This nut clamps a PFA tube, 25.4 mm outside and 22.2 mm inside, onto the liquid fitting of an acid pump. It must squeeze the tube's wall against a tapered sleeve and come to a firm stop on the fitting's hexagon.

Heights are from that hexagon, which is 36 mm across flats:

- external thread M36 × 2, from 3 to 16 mm
- sleeve collar, 32 mm across, up to 18 mm
- sleeve bulge, 27 mm across, from 21 to 22 mm, with the tube spread over it
- sleeve taper, 30° to the axis, from the bulge down to 21.5 mm across at 26.8 mm.

The liquid reaches 100 °C and 0.3 MPa, which pulls on the tube with 0.3 × 507 mm² = 152 N. There is acid fume all round. Fitters tighten the nut by hand on the bench and open it for service. We expect to use 400 a year.

The nut needs a good grip all round and must resist acid at 100 °C. PFA does so, and unlike PTFE it can be injection moulded. Milling 40 fine ribs and eight lugs on 400 nuts a year would be slow, so they come from the mould. An unscrewing core forms the M36 × 2 thread.

The inner cone narrows at 30° from 29 to 25.8 mm, parallel to the sleeve. When the nut meets the hexagon, 1.38 mm is left between the two cones. The tube's wall is 1.6 mm, so it is squeezed by 14%.

Above the thread a 34 mm room clears the spread tube. The bore at the end leaves about 0.2 mm round the tube.

The nut is 29 mm long and 42 mm across the grip, which makes the wall about 3 mm at both the thread and the room. The ribs run along the pull, and the outside has 0.5° of draft.

CAD program (build123d, mm):

```python
"""Union nut. When it stops on the body's hexagon, its cone has squeezed the tube's wall by 14% on the sleeve's taper."""

from math import radians, tan
from build123d import *

UNION_THREAD = (36, 2)
EDGE = 0.5
UNION_L = 29
UNION_D = 42
UNION_BORE = 25.8
UNION_AF, UNION_FLATS_L, LUGS, LUG_D, SERRATIONS, SERRATION_D = 40, 8, 8, 2.4, 48, 1.2
UNION_THREAD_L, UNION_ROOM_D, UNION_ROOF, DRAFT = 19, 34, 4.5, 0.5
UNION_LAND, UNION_CONE_D, UNION_LIP_D = 3.2, 29, 31
FLARE = 30
UP, CUT = (Align.CENTER, Align.CENTER, Align.MIN), Mode.SUBTRACT


def disc(d, z0, z1, mode=Mode.ADD):
    with Locations((0, 0, z0)):
        Cylinder(d / 2, z1 - z0, align=UP, mode=mode)


def cone(d0, d1, z0, z1, mode=Mode.ADD):
    with Locations((0, 0, z0)):
        Cone(d0 / 2, d1 / 2, z1 - z0, align=UP, mode=mode)


def drafted(d, z0, z1, mode=Mode.ADD):
    cone(d, d - 2 * (z1 - z0) * tan(radians(DRAFT)), z0, z1, mode)

grip, roof, land = UNION_L - UNION_FLATS_L, UNION_L - UNION_ROOF, UNION_L - UNION_LAND
lip = land - (UNION_CONE_D - UNION_BORE) / 2 / tan(radians(FLARE))
with BuildPart() as nut:
    disc(UNION_D + 1, 0, grip)
    with BuildSketch(Plane.XY.offset(grip)):
        RegularPolygon(UNION_AF / 2, LUGS, major_radius=False)
    extrude(amount=UNION_FLATS_L, taper=DRAFT)
    drafted(UNION_D, 0, UNION_L, Mode.INTERSECT)
    chamfer(nut.edges().group_by(Axis.Z)[-1], EDGE)
    with PolarLocations(UNION_D / 2 - 0.2, SERRATIONS):
        drafted(SERRATION_D, 0, grip)
    with PolarLocations(UNION_D / 2 - 0.3, LUGS):
        drafted(LUG_D, 0, UNION_L - EDGE)
    disc(UNION_THREAD[0], 0, UNION_THREAD_L, CUT)
    drafted(UNION_ROOM_D, UNION_THREAD_L, roof, CUT)
    fillet(nut.edges().filter_by_position(Axis.Z, roof - 0.01, roof + 0.01), EDGE)
    cone(UNION_LIP_D, UNION_LIP_D + 2 * EDGE, lip, roof)
    cone(UNION_CONE_D, UNION_BORE, lip, land, CUT)
    drafted(UNION_BORE, land, UNION_L, CUT)

result = nut.part
```
